- What it does: a thumb, often gloved, pushes it 4 mm along a steel plate to lock or free a pair of shears.
- Datum: the floor of a track in the plate's front, 12 mm wide and 1 mm deep.
- On the floor lies a wave washer, 10 mm outside, 4.3 mm bore, 0.7 mm high in use. The button must keep it pressed at 17 N.
- Below the floor: 1.5 mm of plate with a slot 4 mm wide, then a hard steel tongue 5.3 mm thick with a 3 mm hole. Button and tongue must become one piece, for good.
- Behind the tongue there is 2.2 mm of room. In front, nothing may stand more than 5 mm above the track's floor.
- Thumb force: 3 to 8 N. Wet and gritty.
- Quantity: 40,000 a year.

Joining it for good to a hard tongue suggests riveting, so the button itself must be soft: C10C, cold headed in one piece with its shank, then blackened.

The shank is 3.7 mm thick, to slide in the 4 mm slot, and 2.2 mm long: 0.7 for the washer and 1.5 for the plate. Its shoulder lands on the tongue, so riveting can't squeeze the washer flat. A 2.8 mm pin goes on through the tongue's hole and is closed to a head 4.2 mm across and 1.2 high, inside the 2.2 mm available.

On top, 11.5 mm across fills the 12 mm track and covers the washer. Rings step up to a domed centre 3.8 mm high, and their raised rims give a wet or gloved thumb an edge to push in either direction. Being round, the button needs no alignment at assembly. Its top is 4.5 mm above the track's floor.

CAD program (FreeCAD, mm):

```python
"""Lock button, drawn as riveted.

z = 0 is the plate's back face, 4 mm below the track's floor, and +Z is the front.
The tongue reaches from CHANNEL_DEPTH in front of z = 0 to TONGUE_T behind it.
riveted = False gives the button as headed: its straight pin stands 2.7 mm out of the tongue, to be closed to the head.
"""

import math

import FreeCAD as App
import Part
from FreeCAD import Vector

BUTTON_D = 11.5
BUTTON_H = 3.8
RIDGES = [(BUTTON_D / 2, 1.4), (5.3, 1.8), (4.5, 1.4), (4.5, 2.4), (4.1, 2.7), (3.1, 2.2), (3.1, 3.3)]  # the button's rings, (r, height)
TRACK_DEPTH = 1
TONGUE_T = 2.8
CHANNEL_DEPTH = 2.5
SHANK_D = 3.7
RIVET_D = 2.8
RIVET_HEAD_D = 4.2
RIVET_HEAD_H = 1.2
WASHER_H = 0.7
HOOK_T = 5
BUTTON_Z = HOOK_T - TRACK_DEPTH + WASHER_H
riveted = True

top, rings = (0, BUTTON_Z + BUTTON_H), [(r, BUTTON_Z + h) for r, h in RIDGES]
head_d = RIVET_HEAD_D if riveted else RIVET_D

# the domed top is level at the axis and ends at the last ring
dome_r, dome_h = rings[-1][0], top[1] - rings[-1][1]
sphere_r = (dome_r**2 + dome_h**2) / (2 * dome_h)
half_angle = math.atan2(dome_h, dome_r)
dome_mid = (sphere_r * math.sin(half_angle), top[1] - sphere_r * (1 - math.cos(half_angle)))

profile = [top, (0, CHANNEL_DEPTH), (SHANK_D / 2, CHANNEL_DEPTH), (SHANK_D / 2, BUTTON_Z), (BUTTON_D / 2, BUTTON_Z), *rings]
points = [Vector(r, 0, z) for r, z in profile]
dome = Part.Arc(points[-1], Vector(dome_mid[0], 0, dome_mid[1]), points[0]).toShape()
button = Part.Face(Part.Wire(Part.makePolygon(points).Edges + [dome])).revolve(Vector(0, 0, 0), Vector(0, 0, 1), 360)

rivet = Part.makeCylinder(RIVET_D / 2, TONGUE_T + CHANNEL_DEPTH, Vector(0, 0, -TONGUE_T))
head = Part.makeCylinder(
    head_d / 2,
    RIVET_HEAD_H * (RIVET_HEAD_D / head_d) ** 2,
    Vector(0, 0, -TONGUE_T),
    Vector(0, 0, -1),
)

result = button.fuse(rivet).fuse(head).removeSplitter()
Part.show(result)
```
